The wound coil of our control transformer needs a covering before the steel core slides past it. Its outermost winding measures 111.6 mm across and 141.0 mm deep, with 26.6 mm corner radii. The winding is 75.5 mm high, and a 3 mm band of tape at each end fills the rest of the 81.5 mm between the bobbin's flanges. The core's outer limbs stand 116 mm apart, centred on the coil, and the covered coil must clear each by at least 1 mm.

The covering has to keep the last turns and the tape bands in place until the whole unit has been dipped in varnish and baked. It carries no other load. The leads leave upward through the end band, so they do not cross it. The winding's hot spot may reach 130 °C in service. Plan for 5,000 coils a year.

Between winding and limb there is (116 − 111.6) / 2 = 2.2 mm on each side, and 1 mm of that must stay free. A moulded shell would have to fit in the remaining 1.2 mm and also get past the flanges. Adhesive polyester tape, wound on while the coil is still on the winding machine, needs no tool and follows the coil as it comes.

I build it up to 0.4 mm. The coil is then 112.4 × 141.8 mm outside and clears each limb by 1.8 mm.

The wrap takes the full 81.5 mm between the flanges. It therefore covers the end bands as well as the wire, and a narrower one would leave the bands' outer turns loose until the varnish sets. The leads come out at the end, so the wrap is a plain closed ring without openings. Its adhesive holds the tape's end until the bake.

The model, in OpenSCAD:

```openscad
// Outer wrap.

$fn = 192;

TUBE_W = 63.4;
TUBE_L = 87.6;
TUBE_R = 2.5;
COIL_H = 81.5;

// Builds, from the tube outwards
INNER_PRIMARY = 7.9;
OUTER_PRIMARY = 7.4;
BARRIER = 0.8;
INNER_SECONDARY = 3.8;
INTERLAYER = 0.4;
OUTER_SECONDARY = 3.8;
OUTER_WRAP = 0.4;

LEAD_OUTS = [2.6, 2.6];  // inner and outer primary; more at the rear head, where sleeved taps cross the turns

inner_face = INNER_PRIMARY + OUTER_PRIMARY + BARRIER + INNER_SECONDARY + INTERLAYER + OUTER_SECONDARY;
outer_face = inner_face + OUTER_WRAP;
bulge = LEAD_OUTS[0] + LEAD_OUTS[1];

// Outline of the coil at a given build over the tube
module coil_outline(build) {
    translate([0, bulge / 2])
        offset(r = TUBE_R + build)
            square([TUBE_W - 2 * TUBE_R, TUBE_L - 2 * TUBE_R + bulge], center = true);
}

module coil_section() {
    difference() {
        coil_outline(outer_face);
        coil_outline(inner_face);
    }
}

linear_extrude(height = COIL_H, center = true)
    coil_section();
```
